- A robot vacuum cleaner shares its rear container with a self-emptying sister model. This piece closes the emptying port where there is no station.
- Datum: the container's outer face at the port's middle, measured inwards.
- Port: 27 mm wide, 13.2 mm high, through a 2 mm wall that is curved to a radius of 170.7 mm in plan. Its sides close in by about 0.14 mm each towards the top. Over the port's top 2.2 mm the outer face lies 0.5 mm deeper.
- Behind the wall, a flat ceiling runs on inwards, level with the port's top edge. A cable trough hangs from it from 10.4 mm inwards, and a latch moves up and down from 16.8 mm.
- Load: a push with a finger.
- Seen from behind, it should still read as a port.
- 100,000 a year.

A flat plate would have only the 2 mm wall to hold on to, and would look like a patch. The cover is therefore a shallow cup, open to the outside: 26.6 mm wide, 13.1 mm high and 9.4 mm deep. Its top side lies along the ceiling, which keeps it square and gives adhesive a place to hold. It ends 10.1 mm inside the face, 0.3 mm short of the cable trough.

The rim lies 0.7 mm behind the face at the middle; as the wall is curved and the rim straight, the step shrinks towards the ends. At the upper corners, where the face lies deeper, the rim stands about 0.3 mm proud. Walls of about 1.2 mm and a 1.4 mm floor are enough for a finger. A low rib, 18 mm long, crosses the floor.

ABS, injection moulded, parted at the rim and drawn along the cup's depth, needs no slide.

The part in CadQuery (millimetres):

```python
"""Port cover. Blanks the port that the self-emptying model uses.

Drawn in its place in the robot: the origin is on the robot's upright axis at floor level, x points forward and z up.
The container's outer face is at x = -170.7, and the port's lower edge at z = 50.
"""

import cadquery as cq

DRAFT = 0.6
THIN = 1.8
MODULE_SEAM = 50
MODULE_TOP = 65
MODULE_RADIUS = 170.7
PORT_HALF = 13.5
PORT_MIDDLE = (MODULE_SEAM + MODULE_TOP - THIN) / 2


def rect(width, height, corner):
    return cq.Sketch().rect(width, height).vertices().fillet(corner).reset()


outer = cq.Workplane("YZ", origin=(0.7 - MODULE_RADIUS, 0, PORT_MIDDLE))

cover = outer.placeSketch(
    rect(2 * (PORT_HALF - 0.2), MODULE_TOP - THIN - MODULE_SEAM - 0.06, 1)
).extrude(MODULE_RADIUS - 0.7 - 160.6, taper=DRAFT)

pocket = outer.placeSketch(
    rect(2 * (PORT_HALF - 1.4), MODULE_TOP - 3 - MODULE_SEAM - 1.2, 1)
).extrude(MODULE_RADIUS - 0.7 - 162, taper=DRAFT)

rib = (
    cq.Workplane("ZY", origin=(-162, 0, 57.7))
    .rect(1.4, 18)
    .extrude(2.5, taper=DRAFT)
)

result = cover.cut(pocket).union(rib)
```
